Sixty times a year we need the smooth front that closes the lower end of an instrument's housing, where the operator stands and may knock it. It sits between two side cheeks whose inner faces are 196 mm apart. Their outline stands 36.5 mm in front of their mounting flanges, and its corners have a 10 mm radius. Heights count from the base's top: another cover begins at 348 mm. The flanges lie in one plane and are reached only from inside the housing, by M4 screws 9 and 187 mm from the left cheek's inner face, at heights of 15 and 332 mm. No screw may show outside.

The screws come from inside, so the cover needs threads on faces that lie against the cheeks' flanges. A C-shaped shell gives them: the front turns back 36 mm at top and bottom, and ends in lips 24 mm high that carry four press-in M4 nuts. The outside stays plain.

It is 194 mm wide and 345 mm high. That leaves 1 mm to each cheek and to the base, and 2 mm to the cover above, enough for coating and bending errors. The front bends have an inside radius of 8.5 mm, so the outside follows the cheeks' 10 mm corners, half a millimetre behind them in front and on top and 1 mm on the underside, and its own edges are guarded.

Sheet of 5052 aluminium, 1.5 mm thick, is laser-cut, bent four times and powder coated. The lips end 297 mm apart, which leaves room for the brake's punch.

CAD program (build123d, mm):

```python
"""Lower cover. z = 0 lies 20 below the base's top, x = 0 on the left cheek's outer face, 2 from its inner one; the flanges' plane is y = 1, and the front faces -y."""

from build123d import *

PX = (1, 0, 0)
NY = (0, -1, 0)
CLINCH_HOLE = {3: 4.2, 4: 5.4}
SHEET, BEND_R = 1.5, 1.5  # covers and panels
STEEL = 2
DEPTH = 200
DECK = 20
NEAR = 3
SIDE_X = (11, DEPTH - 11)  # the M4 screws, from inside the housing
COVER_X = (3, DEPTH - 3)
LIP_Y, LIP = NEAR - STEEL, 24  # the covers' lips lie on the cheeks' flanges
BELLY_Y = -35
SEAM_Z = 367
COVER_R = 8.5
COVER_SCREW_Z = (35, 352, 379)


def facing(points, way):
    """Places whose -z points along the way that a drill or screw goes."""
    return [Location(Plane(p, z_dir=-Vector(way))) for p in points]


def turned(profile):
    """A solid of revolution about z from its half section."""
    return Solid.revolve(Face(Wire.make_polygon([(r, 0, z) for r, z in profile])), 360, Axis.Z)


def bore(points, way, steps):
    """Holes of the half section (radius, depth)."""
    with Locations(*facing(points, way)):
        add(turned([(0, 0), *((r, -depth) for r, depth in steps), *([(0, -steps[-1][1])] if steps[-1][0] else [])]), mode=Mode.SUBTRACT)


def drill(points, way, d, depth):
    bore(points, way, [(d / 2, 0), (d / 2, depth)])


def rounded(corners):
    """An outline through (u, v) or (u, v, radius), anticlockwise."""
    with BuildSketch() as outline:
        Polygon(*[c[:2] for c in corners], align=None)
        for u, v, r in (c for c in corners if len(c) == 3):
            fillet(outline.vertices().sort_by_distance((u, v, 0))[0], r)
    return outline.sketch


def folded(path, t=SHEET, radii=BEND_R):
    """The section of a bent sheet. The path is one face, the metal lies to its left, the radii are the inside ones."""
    points = [Vector(p) for p in path]
    ways = [(b - a).normalized() for a, b in zip(points, points[1:])]
    left = [Vector(-w.Y, w.X) for w in ways]
    radii = radii if isinstance(radii, tuple) else (radii,) * (len(path) - 2)
    face, back = [path[0]], [tuple(points[0] + left[0] * t)[:2]]
    for k, r in enumerate(radii):
        convex = ways[k].cross(ways[k + 1]).Z > 0
        corner = points[k + 1] + (left[k] + left[k + 1]) * (t / (1 + left[k].dot(left[k + 1])))
        face.append((*path[k + 1], r + t * convex))
        back.append((corner.X, corner.Y, r + t * (not convex)))
    return rounded([*face, path[-1], tuple(points[-1] + left[-1] * t)[:2], *back[::-1]])


def along_x(section, x, mode=Mode.ADD):
    """Extrudes a (y, z) section between two x."""
    extrude(Plane.YZ.offset(x[0]) * section, x[1] - x[0], PX, mode=mode)


top, bottom = SEAM_Z - 1, DECK + 1
with BuildPart() as cover:
    along_x(folded([(LIP_Y, top - LIP), (LIP_Y, top), (BELLY_Y, top), (BELLY_Y, bottom), (LIP_Y, bottom), (LIP_Y, bottom + LIP)], SHEET, (BEND_R, COVER_R, COVER_R, BEND_R)), COVER_X)
    drill([(x, LIP_Y, z) for x in SIDE_X for z in COVER_SCREW_Z[:2]], NY, CLINCH_HOLE[4], SHEET)

result = cover.part
```
